- Sits in the middle of a robot joint's circuit board. It steadies the end of a slowly turning tube, keeps the board's angle reader centred on that tube, and leads the wires out of it.
- Datum: the board's underside, z = 0. The board is 1.6 mm thick. Its hole is 11.9 to 12.1 mm across, with a 2 mm wide keyway toward +X that reaches 7.4 mm from the axis. On the opposite side the angle reader hangs 1.5 mm below the board, from 6.8 mm off the axis outward.
- The aluminium tube, 9.97 mm outside and 8.5 mm in bore, comes from below and ends at z = 7.1. It turns at up to 60 rpm.
- Room: 2 mm below the board, where a ring turns, and 19 mm above the underside, where a cover begins.
- Two wire bundles leave the tube upward and twist one turn each way. Each needs its own cable tie.
- In one joint of the four, a capsule 8.16 mm across is pushed in from above instead of the wires.
- Fitted by hand from below, before the tube enters. 8,000 a year.

Snaps, a running bore and tie posts in one piece, 8,000 times a year, call for a moulding. Acetal runs dry on aluminium and bears the snaps' bending.

The board's hole varies by 0.2 mm, so a solid plug would rattle or jam. Four sprung legs, 12.09 mm across, take up the difference, and four catches between them hook over the board. All hang from z = 5.5. A 1.2 mm flange stays inside the room below, and a key stops rotation.

The tube's journal, 10.05 mm in bore, starts at that same height, where the board can't squeeze it. It leaves 0.08 mm of play. Once the tube is in, it also keeps the catches from springing back.

Above, the bore narrows to 8 mm and ends at z = 11 in a rounded edge for the wires; it also grips the capsule. Two posts with 6 mm wide heads hold the ties and end at 15.2 mm.

CAD program (CadQuery, mm):

```python
"""Guide bush."""

import cadquery as cq

BOARD_T = 1.6
BUSH_R, BUSH_KEY_R = 6, 1  # radius of the board's hole, and half the width of its keyway
BUSH_FLANGE_R, BUSH_FLANGE_T, BUSH_GRIP, BUSH_BARB, BUSH_RELIEF_R = 6.6, 1.2, 0.045, 0.38, 5.3  # its legs spring into a hole of 11.9 to 12.1 and stay clear of the tube
BUSH_LEGS, BUSH_LEG_ARC, BUSH_CATCH_ARC, BUSH_ROOT = 4, 38, 28, 5.5  # a catch stands between each two legs; it strains 4.6% going in, and the tube then locks it
BUSH_BODY_R, BUSH_JOURNAL_R, BUSH_JOURNAL_TOP, BUSH_BORE_R = 5.85, 5.025, 7.5, 4  # over the legs, where nothing presses on it, the tube runs with 0.08 of play
BUSH_TOP = 11
POST_W, POST_T, POST_H, POST_HEAD_W, POST_HEAD_T = 3, 1.5, 3, 6, 1.2  # a cable tie lies under each post's head

top = BUSH_TOP
journal_r = BUSH_JOURNAL_R

r, barb, low = BUSH_R + BUSH_GRIP, BUSH_R + BUSH_BARB, -BUSH_FLANGE_T
root = [(BUSH_BODY_R, BUSH_ROOT), (BUSH_JOURNAL_R + 0.05, BUSH_ROOT)]
leg = [(BUSH_RELIEF_R + 0.3, low), (BUSH_FLANGE_R, low), (BUSH_FLANGE_R, 0), (r, 0), (r, BOARD_T), *root, (BUSH_RELIEF_R, low + 0.5)]
catch = [(BUSH_RELIEF_R - 0.05, BOARD_T / 2), (r, BOARD_T / 2), (r, BOARD_T), (barb, BOARD_T + 0.15), (barb, BOARD_T + 0.35), (BUSH_R - 0.05, BOARD_T + 1.6), *root]

bush = (
    cq.Workplane("XZ")
    .moveTo(journal_r, BUSH_ROOT)
    .lineTo(BUSH_BODY_R, BUSH_ROOT)
    .lineTo(BUSH_BODY_R, top)
    .lineTo(BUSH_BORE_R + 0.6, top)
    .tangentArcPoint((-0.6, -0.6))
    .lineTo(BUSH_BORE_R, BUSH_JOURNAL_TOP + 0.3)
    .tangentArcPoint((0.3, -0.3))
    .lineTo(journal_r, BUSH_JOURNAL_TOP)
    .close()
    .revolve(360, (0, 0, 0), (0, 1, 0))
)

for k, (section, arc) in enumerate([(leg, BUSH_LEG_ARC), (catch, BUSH_CATCH_ARC)] * BUSH_LEGS):
    bush = bush.union(
        cq.Workplane("XZ")
        .polyline(section)
        .close()
        .revolve(arc, (0, 0, 0), (0, 1, 0))
        .rotate((0, 0, 0), (0, 0, 1), k * 180 / BUSH_LEGS - arc / 2)
    )

key, tip = BUSH_KEY_R - 0.1, BUSH_R + 1.25
bush = bush.union(
    cq.Workplane("XY", origin=(BUSH_BODY_R, 0, low))
    .box(tip - BUSH_BODY_R, 2 * key, BUSH_FLANGE_T + BOARD_T - 0.2, centered=(False, True, False))
    .edges("|Z and >X")
    .fillet(0.8)
)

for width, thick, z, high in ((POST_W, POST_T, top - 1, POST_H + 1 + POST_HEAD_T), (POST_HEAD_W, 1, top + POST_H, POST_HEAD_T)):
    outline = cq.Sketch().rect(width, thick).vertices().fillet(0.4).reset()
    y = BUSH_BORE_R + thick / 2 + 0.1
    for side in (-y, y):
        bush = bush.union(cq.Workplane("XY", origin=(0, side, z)).placeSketch(outline).extrude(high))

result = bush
```
